- The outlet of a vacuum filtration manifold: joins the drain to a vacuum hose, and clamps a side plate to the end of the drain. It comes out for cleaning.
- Hose: 8 mm bore, pushed on by hand.
- Datum: the plate's outer face. The hole in the plate is 26 mm across, with two flats.
- Drain end, inboard of the datum: M14x1.5 internal thread from 0.8 to 14 mm; relief to 17 mm; smooth 11.5 mm bore from 18 to 23 mm, then a wide cone.
- Seal available: O-ring, 9 mm inside, 1.5 mm cord. The thread must stay dry.
- Tightened to 20 N m with a spanner. Vacuum up to 100 kPa.
- Passage at least 4 mm. Water, ethanol, steam at 121 °C.
- 1,000 a year.

One turned piece of 304 can clamp, seal and carry the hose, so there is no joint between barb and cap. A 36 mm disc, 6.5 mm thick, covers the plate's hole with at least 3 mm to spare. Two flats milled 32 mm apart take the spanner.

The M14 stud has an 11.8 mm neck behind its thread. At 20 N m the pull is about 20 / (0.2 x 0.014) = 7.1 kN. On the neck's 81 mm², with the bore taken out, that is 88 MPa. Beyond the thread, an 11.4 mm nose carries the O-ring in a 9.1 mm groove. The cord is squeezed to 1.2 mm, or 20%, and the thread stays outside the wet space.

The nipple has four crests of 9 mm on an 8 mm root, which stretch the hose by an eighth, and a 7.6 mm tip that enters it freely. The 6 mm bore leaves a 1 mm wall at the root.

The part in FreeCAD (millimetres):

```python
"""Barb cap."""

import FreeCAD as App
import Part
from FreeCAD import Vector

EDGE = 0.5  # chamfer on handled edges
LEAD_IN = 0.9  # chamfer at the start of a thread
PORT_GLAND = 1.2
GLAND_D = 11.5
CAP_D = 36
CAP_T = 6.5
CAP_AF = 32
STUD_D = 14
STUD_THREAD = 15.5
STUD_L = 23
STUD_NECK = 11.8
STUD_RELIEF = 3
NOSE_D, NOSE_GROOVE_D, NOSE_GROOVE_Z, NOSE_GROOVE_W = GLAND_D - 0.1, GLAND_D - 2 * PORT_GLAND, -21.5, 2
BARB_TIP, BARB_ROOT, BARB_CREST, BARB_BORE = 7.6, 8, 9, 6  # for vacuum hose of 8 mm bore
BARB_PLAIN, BARB_PITCH, BARBS = 5.5, 4.5, 4
BARB_END = CAP_T + BARB_PLAIN + BARBS * BARB_PITCH


def turned(*corners):
    """Revolves an outline of (diameter, z) corners, closed along the z axis."""
    closed = [(0, corners[0][1]), *corners, (0, corners[-1][1]), (0, corners[0][1])]
    outline = Part.makePolygon([Vector(d / 2, 0, z) for d, z in closed])
    return Part.Face(outline).revolve(Vector(0, 0, 0), Vector(0, 0, 1), 360)


def make_blind_cap():
    # Disc, stud and nose, still without the barb and the bore
    cap = turned(
        (CAP_D - 2 * EDGE, CAP_T),
        (CAP_D, CAP_T - EDGE),
        (CAP_D, EDGE),
        (CAP_D - 2 * EDGE, 0),
        (STUD_NECK, 0),
        (STUD_NECK, -STUD_RELIEF),
        (STUD_D, -STUD_RELIEF),
        (STUD_D, -STUD_THREAD + LEAD_IN),
        (STUD_D - 2 * LEAD_IN, -STUD_THREAD),
        (NOSE_D, -STUD_THREAD),
        (NOSE_D, NOSE_GROOVE_Z + NOSE_GROOVE_W),
        (NOSE_GROOVE_D, NOSE_GROOVE_Z + NOSE_GROOVE_W),
        (NOSE_GROOVE_D, NOSE_GROOVE_Z),
        (NOSE_D, NOSE_GROOVE_Z),
        (NOSE_D, -STUD_L + EDGE),
        (NOSE_D - 2 * EDGE, -STUD_L),
    )
    flats = Part.makeBox(CAP_AF, 2 * CAP_D, 2 * STUD_L, Vector(-CAP_AF / 2, -CAP_D, -STUD_L))
    return cap.common(flats)


def barb_outline():
    """The nipple's corners as (diameter, z), from its tip to the cap."""
    corners = [(BARB_TIP, BARB_END)]
    for k in range(1, BARBS + 1):
        z = BARB_END - k * BARB_PITCH
        corners += [(BARB_CREST, z + EDGE), (BARB_CREST, z), (BARB_ROOT, z)]
    return [*corners, (BARB_ROOT, CAP_T)]


cap = make_blind_cap().fuse(turned(*barb_outline())).removeSplitter()
bore = Part.makeCylinder(BARB_BORE / 2, BARB_END + STUD_L + 2, Vector(0, 0, -STUD_L - 1))

result = cap.cut(bore)
Part.show(result)
```
